This piece closes the rear of a small servo motor, holds its fixed bearing and carries the encoder. Origin: joint face on the axis; x across, y up, z forward, mm.
- Housing: 38.4 square, 36 bore; M3 screws at (−14.9, 16.3) and quarter turns; 2.5 dowel at (−11.5, −16.5), standing out 2.
- Bearing: 6 × 17 × 6, rear face at z −1.4. A flat retainer holds it from the front with three M2 on a 22.4 circle, first at 30°, and must always grip it.
- A 9 spacer turns in the middle.
- Encoder frame at z −2.7: M2 screws at x ±11.8, round dowels of 4 (at +11.8) and 5, 0.8 high.
- Cover, also at z −2.7: 34.6 rebate, 1.5 deep, for a 1 mm O-ring, then a 33.1 bore down to 3 deep; M2 screws at (−16.4, 11.3) and opposite.
The bearing brings 78 N rearward and 22 N across. Wet outside. 50,000 a year.

Bearing, housing and encoder must share one axis, so the shield is die-cast in A380, and its spigot and bearing seat are turned in one chucking.

The spigot is 35.98 mm in the 36 mm bore and 4.4 mm long, with a groove that squeezes a 1 mm O-ring into 0.8 mm. The bearing seat is 5.8 mm deep, so the 6 mm ring stands 0.2 mm proud and the retainer grips it. Behind it a 1.3 mm shoulder takes the 78 N, at about 1 MPa in shear. Its 14.6 mm opening clears the turning spacer.

On the rear face a 33 mm register centres the cover and backs its seal. The two dowel seats differ, so the encoder frame fits one way only. The hole for the housing's dowel does the same for the shield, whose four screws would allow four positions. Seven cored pockets, 4.2 mm deep, take metal out of the thick spigot between the screws.

The model, in CadQuery:

```python
"""Rear shield."""

from math import cos, radians, sin
import cadquery as cq

LEAD_IN = 0.3
DIE_DRAFT = 3
M2 = 2
GLAND_WIDE = 1.5
GLAND_H = 0.8
BAND = 38.4
CORNER_SCREW = (-14.9, 16.3)  # one of four, a quarter turn apart
PIN_AT = (-11.5, -16.5)
PIN_HOLE = 2.6
FIT_PLAY = 0.02  # spigots in their bores
PLATE_T, LUG_T, PLATE_R = 2.7, 2, 3.5
SPIGOT_L, GLAND_FROM, SHOULDER_D, CORNER_HOLE = 4.4, 1, 14.6, 3.2
REGISTER_D, REGISTER_BORE, REGISTER_H = 33, 31, 2.4  # centres the cover and carries its seal
LIGHTENING_R, LIGHTENING_D, LIGHTENING_DEPTH, LIGHTENING_ANGLES = 12.9, 5, 4.2, (60, 90, 120, 210, 240, 300, 330)
RETAINER_R = 11.2
RETAINER_NIP = 0.2
DOWEL_DS = (4, 5)
DOWEL_PLAY = 0.1
DOWEL_SEAT_H = 1
REAR_BEARING = (6, 17, 6)
BEARING_PLAY = 0.01
SEAT_FLOOR = SPIGOT_L + RETAINER_NIP - REAR_BEARING[2]
STATOR_D = 36
NOTCH_R = 3.1
NOTCH_LEAN = 25
COVER_SCREW = (-16.4, 11.3)
FOOT_R = 11.8


def polar(r, angle):
    return r * cos(radians(angle)), r * sin(radians(angle))


def turned_copies(place, count):
    x, y = place
    turns = [polar(1, 360 / count * k) for k in range(count)]
    return [(x * c - y * s, x * s + y * c) for c, s in turns]


def level(z):
    return cq.Workplane("XY", origin=(0, 0, z))


def turned(points):
    """A round piece from its half section (radius, z)."""
    return cq.Workplane("XZ").polyline(points).close().revolve(360, (0, 0, 0), (0, 1, 0))


CORNER_SCREWS = turned_copies(CORNER_SCREW, 4)
RETAINER_SCREWS = [polar(RETAINER_R, 30 + 120 * k) for k in range(3)]
COVER_SCREWS = turned_copies(COVER_SCREW, 2)
FEET = [polar(FOOT_R, a) for a in (0, 180)]


def notch():
    """The room round a corner screw's head, open to the corner."""
    x, y = CORNER_SCREW
    screw = cq.Vector(x, y)
    lip = screw + cq.Vector(*polar(NOTCH_R, 270 - NOTCH_LEAN))
    middle = screw + cq.Vector(*polar(NOTCH_R, (270 - NOTCH_LEAN + 360) / 2))
    far = lip + cq.Vector(*polar(8, 180 - NOTCH_LEAN))
    return (
        level(-LUG_T)
        .moveTo(lip.x, lip.y)
        .threePointArc((middle.x, middle.y), (x + NOTCH_R, y))
        .lineTo(x + NOTCH_R, y + 7)
        .lineTo(far.x, y + 7)
        .lineTo(far.x, far.y)
        .close()
        .extrude(-PLATE_T)
    )


def rear_plate():
    """The rear shield's square plate as cast, with its screw lugs; z = 0 is the joint face."""
    outline = cq.Sketch().rect(BAND, BAND).vertices().fillet(PLATE_R).reset()
    plate = cq.Workplane("XY").placeSketch(outline).extrude(-PLATE_T, taper=DIE_DRAFT)
    for k in range(4):
        plate = plate.cut(notch().rotate((0, 0, 0), (0, 0, 1), 90 * k))
    return plate


def lightening():
    """Seven cored pockets in the rear shield, between its screws."""
    cone = cq.Solid.makeCone(
        LIGHTENING_D / 2 - 0.4, LIGHTENING_D / 2 + 0.1, LIGHTENING_DEPTH + 1, pnt=cq.Vector(0, 0, SPIGOT_L - LIGHTENING_DEPTH)
    )
    pocket = cq.Workplane(obj=cone).edges("<Z").fillet(0.8).val()
    return (
        cq.Workplane("XY")
        .pushPoints([polar(LIGHTENING_R, a) for a in LIGHTENING_ANGLES])
        .eachpoint(lambda loc: pocket.moved(loc))
    )


spigot, root, seat, c = (STATOR_D - FIT_PLAY) / 2, STATOR_D / 2 - GLAND_H, (REAR_BEARING[1] + BEARING_PLAY) / 2, LEAD_IN
register, rear = REGISTER_D / 2, -PLATE_T - REGISTER_H
shield = (
    rear_plate()
    .union(turned([(0, 0), (spigot, 0), (spigot, GLAND_FROM), (root, GLAND_FROM), (root, GLAND_FROM + GLAND_WIDE), (spigot, GLAND_FROM + GLAND_WIDE),
                   (spigot, SPIGOT_L - c), (spigot - c, SPIGOT_L), (0, SPIGOT_L)]))
    .cut(turned([(0, SPIGOT_L), (seat + c, SPIGOT_L), (seat, SPIGOT_L - c), (seat, SEAT_FLOOR), (SHOULDER_D / 2, SEAT_FLOOR), (SHOULDER_D / 2, -PLATE_T),
                 (0, -PLATE_T)]))
    .union(turned([(REGISTER_BORE / 2, -PLATE_T), (register, -PLATE_T), (register, rear + c), (register - c, rear), (REGISTER_BORE / 2, rear)]))
    .cut(lightening())
)
for places, d in (
    (CORNER_SCREWS, CORNER_HOLE),
    ([PIN_AT], PIN_HOLE),
    (COVER_SCREWS + FEET + RETAINER_SCREWS, M2),
):
    shield = shield.cut(level(-10).pushPoints(places).circle(d / 2).extrude(20))
for foot, d in zip(FEET, DOWEL_DS):
    shield = shield.cut(level(-PLATE_T).center(*foot).circle((d + DOWEL_PLAY) / 2).extrude(DOWEL_SEAT_H))

result = shield
```
